- Closes one end of a hydraulic cylinder, and passes its force on to a mounting eye.
- Barrel: 100 mm bore, 120 mm outside, to be welded on. Its end is bevelled from outside and keeps a 2 mm land at the bore.
- Eye: a 72 × 50 mm face, welded centrally to the far side.
- Pressure 21 MPa, so 165 kN. The cylinder also pulls, with 124 kN round its 50 mm rod.
- The piston, 99.7 mm across with a flat back, may come to rest against this part. Oil must then still reach enough of its face to start it.
- Oil comes through a valve on an M16 × 1.5 stud to ISO 9974, 12 mm long, which must sit on the side of the cylinder. The valve's flat underside touches the 120 mm diameter, and can reach 40 mm from the stud's axis towards the barrel.
- Mine damp and dust.
- 180 a year.

A disc of the barrel's own 120 mm diameter, 30 mm thick, closes the end. With the piston at its far stop the barrel holds the disc's edge. Taken as a plate clamped at the bore, it then sees 0.75 × 21 × 50² / 30² = 44 MPa. A pull bends it more, as the barrel drags at its rim while the eye holds its middle. Half the pull, 62 kN, acts 35 mm from the middle line, and half the eye's hold 12.5 mm from it: 62,000 × 22.5 / (120 × 30² / 6) = 78 MPa. S355 of this thickness yields at 345 MPa. The side port needs the thickness more than the strength does: its spot face alone is 23 mm wide.

A spigot of 99.6 mm, 4 mm high, enters the barrel. It centres the two and backs the root of the butt weld. Where the valve lies over this weld, it must be ground flush, or the valve will not seat on its spot face.

The piston rests on the spigot's rim. Inside 80 mm the face is 1.5 mm lower, so oil spreads over that whole area and can start the piston. A 7 mm hole at 30 mm radius opens into this relief and meets a cross hole from the port.

S355 welds readily to barrel and eye. The part is turned, then drilled.

CAD program (CadQuery, mm):

```python
"""Boom cylinder base."""

import cadquery as cq

WELD_GAP = 0.4
PORT, SPOT_D, SPOT, OIL_WAY = 16, 23, 2, 7  # ISO 9974 port, M16 x 1.5, with its spot face
BOOM_RAM = (100, 120, 50)
BASE_T = 30
SPIGOT = 4
BASE_RELIEF = 1.5

inside, d, _ = BOOM_RAM
r = d / 2
spigot_r = (inside - WELD_GAP) / 2
relief_r = (inside - 20) / 2

# Half section, with its chamfers, turned about z
body = (
    cq.Workplane("XZ")
    .polyline([
        (0, -BASE_T),
        (r - 2, -BASE_T),
        (r, -BASE_T + 2),
        (r, 0),
        (spigot_r, 0),
        (spigot_r, SPIGOT - 1),
        (spigot_r - 1, SPIGOT),
        (relief_r, SPIGOT),
        (relief_r, SPIGOT - BASE_RELIEF),
        (0, SPIGOT - BASE_RELIEF),
    ])
    .close()
    .revolve(360, (0, 0, 0), (0, 1, 0))
)

# Oil port in the side, and the oil ways that lead from it to the bore
side = cq.Workplane("YZ", origin=(r, 0, -BASE_T / 2))
top = cq.Workplane("XY", origin=(r - 30, 0, SPIGOT))

result = (
    body
    .copyWorkplane(side)
    .cboreHole(PORT, SPOT_D, SPOT, depth=20)
    .copyWorkplane(side)
    .hole(OIL_WAY, depth=36)
    .copyWorkplane(top)
    .hole(OIL_WAY, depth=SPIGOT + BASE_T / 2 + 5)
)
```
